At each end of a goods carrier, a crank pushes a claw through a link. Their two bearing blocks need a common, stiff base behind a thin sheet frame. Origin: the middle of the frame's lower edge; x sideways, z up.

- Blocks, 35 mm wide: crank block centred at (0, 32.5), 25 high; claw block at (52, -12), 20 high. Each has two M3 threads 13 either side and 5 below its centre, and two 3 mm dowels 13 either side and 5 above.
- The crank's 3 mm stop pin sits at (-10, 13).
- M3 screws come through the frame at (0, 249), (0, 154) and (±100, 10). The frame's upright bar is 20 wide, its lower bar 19 high.
- The cargo passes 9 mm behind the frame; a claw swings at z = -23.
- The claw carries 17.5 N, up to 68 mm inward.
- With the motor stalled at mid stroke, the link pushes with 550 N, 7.4 mm in front of the frame's rear face.
- 40 a year.

Both blocks are screwed to one plate, the crank block through the frame's sheet, so the link's push closes within it and doesn't rack the thin frame. The plate is 5 mm 6061-T6, laser-cut, then drilled, reamed and tapped in one jig on a mill, where a 2.5 mm cutter also makes the two dowel slots. With low screw heads it stays inside the 9 mm.

The outline follows the frame's bars: a 20 mm upright and a 19 mm foot. It widens to 36 mm behind the crank block, and a 36 mm lug reaches down to z = -22 for the claw block, 1 mm above the claw.

Each block has one dowel in a round 3.03 mm hole and one in a slot 4 mm long. The first locates it, the second only stops it turning, so small errors in dowel spacing don't jam. The stop pin is pressed into a 2.98 mm hole.

The claw's load bends the lug with 17.5 x 68 = 1,190 N mm, or 10 MPa across its holes.

The link's push loads the plate more. It runs 7.4 + 2.5 = 9.9 mm from the plate's middle, and bends the foot between the blocks with 550 x 9.9 = 5,450 N mm. On a section of 19 x 5 mm that is 69 MPa, and 75 with the direct load of 6. 6061-T6 yields at about 240.

The model, in FreeCAD:

```python
"""Spine. Lies inside the end frame's bars, and bears crank block and claw block. Lies flat: y up, with the frame's lower edge at y = -304"""

import FreeCAD as App
import Part
from FreeCAD import Vector
import math

SIDES = (-1, 1)
Z = Vector(0, 0, 1)
CLEAR = {2: 2.4, 2.5: 2.9, 3: 3.4, 4: 4.5, 5: 5.5, 6: 6.6}  # clearance holes, ISO 273
BOX_DEPTH = 326
INNER_DEPTH = 304
CLAW_X = 52
LEVER_TOP = -297
CRANK_T = 7
SHOULDER = 2.5
CRANK_FACE = LEVER_TOP + SHOULDER
CRANK_STOP = (-10, CRANK_FACE + CRANK_T / 2)  # shut, the crank stands 5 degrees past dead centre with its stop screw on this pin
CRANK_BLOCK = dict(x=0, z=-271.5, height=25)
CLAW_BLOCK = dict(x=CLAW_X, z=-316)
BLOCK_WIDTH, BLOCK_SCREWS, BLOCK_DOWELS = 35, [(s * 13, -5) for s in SIDES], [(s * 13, 5) for s in SIDES]
BLOCK_FIXINGS = [[(bearing["x"] + x, bearing["z"] + z) for bearing in (CRANK_BLOCK, CLAW_BLOCK) for x, z in row] for row in (BLOCK_SCREWS, BLOCK_DOWELS)]
DOWEL_FIT, DOWEL_SLOT, DOWEL_SLOT_R = 3.03, 4, 1.25  # in the spine each block's first dowel has a round hole, its second a slot
CLAW_MOTOR_Z = CRANK_BLOCK["z"] + CRANK_BLOCK["height"] / 2
SILL_Z = -294
SPINE_T, SPINE_SCREWS = 5, [(0, -55), (0, -150), (-100, SILL_Z), (100, SILL_Z)]


def outline(points, z):
    """A closed face at height z through points with right-angled corners; a third number is that corner's radius."""
    corners = [Vector(p[0], p[1], z) for p in points]
    arcs = []
    for i, corner in enumerate(corners):
        r = points[i][2]
        back = (corners[i - 1] - corner).normalize()
        ahead = (corners[(i + 1) % len(corners)] - corner).normalize()
        middle = corner + (back + ahead) * (r * (1 - math.sqrt(0.5)))
        arcs.append((corner + back * r, middle, corner + ahead * r))
    edges = []
    for i, arc in enumerate(arcs):
        edges.append(Part.LineSegment(arcs[i - 1][2], arc[0]).toShape())
        edges.append(Part.Arc(*arc).toShape())
    return Part.Face(Part.Wire(edges))


def rods(starts, way, diameter, length):
    return [Part.makeCylinder(diameter / 2, length, Vector(*p), way) for p in starts]


def windows(shapes, depth):
    """Rounded rectangles (u, v, width, height, radius), to cut to both sides of the XY plane."""
    tools = []
    for u, v, width, height, radius in shapes:
        w, h = width / 2, height / 2
        points = [(u - w, v - h, radius), (u + w, v - h, radius), (u + w, v + h, radius), (u - w, v + h, radius)]
        tools.append(outline(points, -depth).extrude(Z * (2 * depth)))
    return tools


def symmetric(half):
    """A whole outline from its right half."""
    return [*half, *[(-p[0], *p[1:]) for p in half[::-1]]]


def spine_blank():
    foot, sill, top, half, lug = -INNER_DEPTH, SILL_Z + 9, SPINE_SCREWS[0][1] + 10, BLOCK_WIDTH / 2 + 0.5, -BOX_DEPTH
    upper = [(110, foot, 3), (110, sill, 3), (half, sill, 4), (half, CLAW_MOTOR_Z, 3), (10, CLAW_MOTOR_Z, 4), (10, top, 3)]
    points = [*symmetric(upper), (CLAW_X - half, foot, 4), (CLAW_X - half, lug, 3), (CLAW_X + half, lug, 3), (CLAW_X + half, foot, 4)]
    return outline(points, -SPINE_T / 2).extrude(Z * SPINE_T)


screws, dowels = BLOCK_FIXINGS
cuts = []
for diameter, places in ((3, SPINE_SCREWS), (CLEAR[3], screws), (DOWEL_FIT, dowels[::2]), (2.98, [CRANK_STOP])):
    cuts += rods([(*p, -SPINE_T / 2) for p in places], Z, diameter, SPINE_T)
cuts += windows([(*p, DOWEL_SLOT, DOWEL_FIT, DOWEL_SLOT_R) for p in dowels[1::2]], SPINE_T)

result = spine_blank().cut(cuts)
Part.show(result)
```
